A gait trainer has a hand rail on each side. This part joins the rail to a cross bar and lets it slide 60 mm outward. Sizes count from the bar's middle, with the rail parked.

- Bar: 60 mm square outside, 44 mm square inside, open at its end at 392. A window 27 mm high goes through its front and rear walls from 280 to 316.
- Rail: round, 60 mm, level and square to the bar, with its axis at 430. It must be clamped and removable.
- A hand knob's M10 stud comes down through the bar's top wall at 368.
- M6 screws reach 4 mm below that wall at 352 and 384, and the inner one may serve as a stop.
- A plunger switch at 262, under the part, must be pressed when parked and free from 36 mm out. Its stroke is 1.5 mm.
- Load: 750 N down on the grip, 962 mm ahead of the bar's axis.
- 240 a year; one part for both sides.

The load twists the joint with 750 x 0.962 = 722 N m, far more than friction under a hand knob could hold on a round shank. So the sliding end is a square tang of 43.7 mm in the 44 mm bar. It still has 106 mm inside when the rail is fully out.

I mill it from 6061. The head is a 74 mm barrel with a 60.1 mm bore and a 2 mm slit, which two M8 screws draw shut on the rail. Its shoulder meets the bar's end and is the inner stop.

A groove 11 mm wide and 4.6 deep runs along the tang's top. The knob presses on its floor and takes up the play, and the groove's end meets the inner M6 screw after 60 mm. The tang ends at 226, so the switch at 262 is freed after 36 mm. A ramp of 2 mm over the last 4 presses the plunger back in. The part is symmetrical front to back and fits either side.

CAD program (build123d, mm):

```python
"""Handle socket. Two screws draw its slit bore shut on the rail. Its square tang slides in the handle bar: a star knob presses on the floor of its groove, whose end is the outer stop. The origin is where the rail's axis crosses the bar's, 430 from the bar's middle; x runs outward and z up."""

import math
from build123d import *

CLEAR = {2: 2.4, 3: 3.4, 4: 4.5, 5: 5.5, 6: 6.6, 8: 9, 10: 11, 12: 13}  # ISO 273 clearance holes
X, Y, Z = Vector(1, 0, 0), Vector(0, 1, 0), Vector(0, 0, 1)
HANDLE_X = 430
SLEEVE_D = 60
CROSSBAR_D = 60
CROSSBAR_HALF = 392
WINDOW_X = (280, 316)
WINDOW_H = 27
CROSSBAR_WALL = 8
SPREAD, TANG_T, TANG_END, TANG_GROOVE, SOCKET_R, PINCH_X, PINCH_Y = 60, CROSSBAR_D - 2 * CROSSBAR_WALL - 0.3, 226, 4.6, 37, 38.5, 15  # a hand rail slides out by SPREAD
NUT_PLATE_SCREWS = (352, 384)
SLIT_W = 2


def block(xs, ys, zs, r=0, along=Axis.Z, mode=Mode.ADD):
    """A box between limits, with its edges along one axis rounded."""
    low, size = zip(*((min(v), abs(v[1] - v[0])) for v in (xs, ys, zs)))
    box = Solid.make_box(*size, Plane(low))
    add(box.fillet(r, box.edges().filter_by(along)) if r else box, mode=mode)


def pocket(xs, ys, zs, r=0, along=Axis.Z):
    block(xs, ys, zs, r, along, Mode.SUBTRACT)


def boss(d, points, way, length, mode=Mode.ADD):
    add([Solid.make_cylinder(d / 2, length, Plane(p, z_dir=way)) for p in points], mode=mode)


def holes(d, points, way, depth):
    boss(d, points, way, depth, Mode.SUBTRACT)


def path_through(points, closed=False):
    """Lines through points (u, v), with an arc at each one that is given as (u, v, radius)."""
    spots, corners = [Vector(p[0], p[1]) for p in points], []
    for k, p in enumerate(spots):
        if len(points[k]) < 3:
            corners.append([p])
            continue
        a, b, r = (spots[k - 1] - p).normalized(), (spots[(k + 1) % len(spots)] - p).normalized(), points[k][2]
        half = math.acos(a.dot(b)) / 2
        corners.append([p + a * (r / math.tan(half)), p + (a + b).normalized() * (r / math.sin(half) - r), p + b * (r / math.tan(half))])
    edges = []
    for k, corner in enumerate(corners):
        if len(corner) == 3:
            edges.append(Edge.make_three_point_arc(*corner))
        if closed or k + 1 < len(corners):
            edges.append(Edge.make_line(corner[-1], corners[(k + 1) % len(corners)][0]))
    return Wire(edges)


def outline(points):
    return Face(path_through(points, closed=True))


def both_halves(points, across=0):
    """The points and their mirror images; across names the coordinate that changes its sign."""
    return [*points, *(tuple(-c if i == across else c for i, c in enumerate(p)) for p in reversed(points) if p[across])]


def prism(points, along, limits, mode=Mode.ADD):
    """An outline in (y, z), (x, z) or (x, y), extruded along "x", "y" or "z" between limits."""
    plane, way = {"x": (Plane.YZ, X), "y": (Plane.XZ, Y), "z": (Plane.XY, Z)}[along]
    extrude(Pos(way * limits[0]) * (plane * outline(points)), limits[1] - limits[0], dir=way, mode=mode)


def about(half, middle=0):
    return middle - half, middle + half


end, shoulder, half, deep = TANG_END - HANDLE_X, CROSSBAR_HALF - HANDLE_X, TANG_T / 2, about(CROSSBAR_D / 2)
with BuildPart() as socket:
    prism(both_halves([(end, half - 2), (end + 4, half), (PINCH_X + 9, half, 2)], 1), "y", deep)  # the ramp at its end presses the rail switch's plunger in
    boss(2 * SOCKET_R, [(0, deep[0], 0)], Y, CROSSBAR_D)
    fillet([e for e in socket.edges().filter_by(Axis.Y) if abs(e.center().X) < SOCKET_R and abs(abs(e.center().Z) - half) < 0.01], 7.1)
    for s in (-1, 1):
        pocket((end, shoulder), (s * half, s * CROSSBAR_D), about(half))
    holes(SLEEVE_D + 0.1, [(0, deep[0], 0)], Y, CROSSBAR_D)
    pocket((end + 14, WINDOW_X[1] - HANDLE_X), deep, about(WINDOW_H / 2), 13, Axis.Y)  # leaves the bar's window clear when parked
    pocket((0, PINCH_X + 9), deep, about(SLIT_W / 2))
    holes(CLEAR[8], [(PINCH_X, y, 0) for y in about(PINCH_Y)], Z, half)
    holes(8, [(PINCH_X, y, 0) for y in about(PINCH_Y)], -Z, half)
    pocket((NUT_PLATE_SCREWS[0] - 3 - SPREAD - HANDLE_X, shoulder - 2), about(CLEAR[10] / 2), (half - TANG_GROOVE, half), 5.2)

result = socket.part
```
